- Seals a dry room for electric heating mats, between the floor of a plastic tub and a rim under an aluminium casting. Outside it stands hot condensate.
- The rim's middle line is a rectangle of 166 × 247 mm with 6 mm corner radii; its face is 3.5 mm wide.
- On the floor, two ribs 1.5 mm high follow that line and leave 6.6 mm between them.
- Ten M4 screws draw the casting down onto stops, which leave 2.3 mm between rim and floor. Midway between screws the gap may open to 2.5 mm.
- Up to 85 °C, with steam and starch, for the machine's life.
- 2,000 a year.

The closed gap runs from 2.3 to 2.5 mm, and a soft seal wants at least 15 % of squeeze everywhere. A 3 mm sheet gives 23 % at the stops and 17 % at the worst place between them. A 2.5 mm sheet would have nothing left there. But 3 mm rubber sheet is commonly sold to ±0.3 mm, and one of 2.7 mm would keep only 7 % between the screws. So the order must ask for 2.95 to 3.3 mm, and each sheet must be gauged before it is cut: that leaves at least 15 % between the screws, and at most 30 % at the stops.

EPDM stands hot water and steam for years. I cut the frame in one piece from sheet on a steel-rule die. A cord laid round the groove would have a joint, and a joint is where such a room leaks. The lost middle of the sheet is cheap beside that.

It is 6 mm wide, so it drops between the ribs with 0.3 mm on each side and can't wander while the casting is lowered. The rim presses only the middle 3.5 mm; the displaced rubber has room beside and above the ribs. The corners keep the rim's middle line, with radii of 9 mm outside and 3 mm inside.

CAD program (CadQuery, mm):

```python
"""Floor gasket."""

import cadquery as cq

HEATER_RIM = (-83, 83, -255, -8)
GASKET_W = 6
GASKET_T = 3


def oblong(x0, x1, y0, y1, r, by):
    """A gasket-thick plate with rounded corners, with every side moved outward."""
    return (
        cq.Workplane("XY", origin=((x0 + x1) / 2, (y0 + y1) / 2, 0))
        .rect(x1 - x0 + 2 * by, y1 - y0 + 2 * by)
        .extrude(GASKET_T)
        .edges("|Z")
        .fillet(r + by)
    )


gasket = oblong(*HEATER_RIM, 6, GASKET_W / 2).cut(oblong(*HEATER_RIM, 6, -GASKET_W / 2))

result = gasket
```
